Inside a robot's shoulder, a thin flexible gear cup is screwed to the output hub through the boss in its floor. A part is needed between the screw heads and that boss, to spread their force.

- Boss: 52 mm outside, 26 mm bore, 7 mm thick, with eight M5 screws on a 40 mm circle.
- A diamond-coated friction shim, 0.15 mm thick, lies between the boss and the hub.
- The cup's thin floor begins at the boss's edge and flexes. Nothing may touch it.
- Turning screw heads pass 10.8 mm above the boss. The part and the 5 mm high M5 heads must stay below them.
- Peak torque through the joint is 304 N m, either way.
- The space is filled with grease.
- 400 a year.

The screws must press the whole boss evenly against the hub, because the 304 N m passes there by friction: 1.9 kN at each screw. With a friction of about 0.5 at the diamond-coated shim, that takes 3.8 kN of preload, and an M5 screw of class 8.8 gives about 7 kN. A flat ring spreads this force over the boss.

It follows the boss, 52 mm outside and 26 mm inside. Any larger, it would press on nothing: past the boss's edge it would only hang over the flexing floor of the cup, which lies 5.5 mm lower. Eight 5.5 mm holes lie on the 40 mm circle, with 3.25 mm of metal left outside them and 4.25 mm inside.

I make it from 3 mm S235 sheet. With 5 mm heads the stack is 8 mm high, which leaves 2.8 mm under the turning heads. Laser cutting gives the outline and all holes in one step, with no tool to pay for.

The model, in FreeCAD:

```python
"""Shoulder clamp ring."""

import math

import FreeCAD as App
import Part
from FreeCAD import Vector

CLEARANCE = {3: 3.4, 4: 4.5, 5: 5.5, 6: 6.6, 8: 9}
SHEET = 3
HUB_SCREW_TURN = 22.5
SHOULDER = dict(screw=5, boss_d=52, boss_bore=26, boss_pcd=40)


def polar(pcd, count, start=0):
    turns = [math.radians(start + k * 360 / count) for k in range(count)]
    return [(pcd / 2 * math.cos(a), pcd / 2 * math.sin(a)) for a in turns]


SHOULDER["boss_screws"] = polar(SHOULDER["boss_pcd"], 8, HUB_SCREW_TURN)


def clamp_ring(j):
    blank = Part.makeCylinder(j["boss_d"] / 2, SHEET)
    holes = [Part.makeCylinder(j["boss_bore"] / 2, SHEET)]
    for x, y in j["boss_screws"]:
        holes.append(Part.makeCylinder(CLEARANCE[j["screw"]] / 2, SHEET, Vector(x, y, 0)))
    return blank.cut(holes)


ring = clamp_ring(SHOULDER)

result = ring
Part.show(result)
```
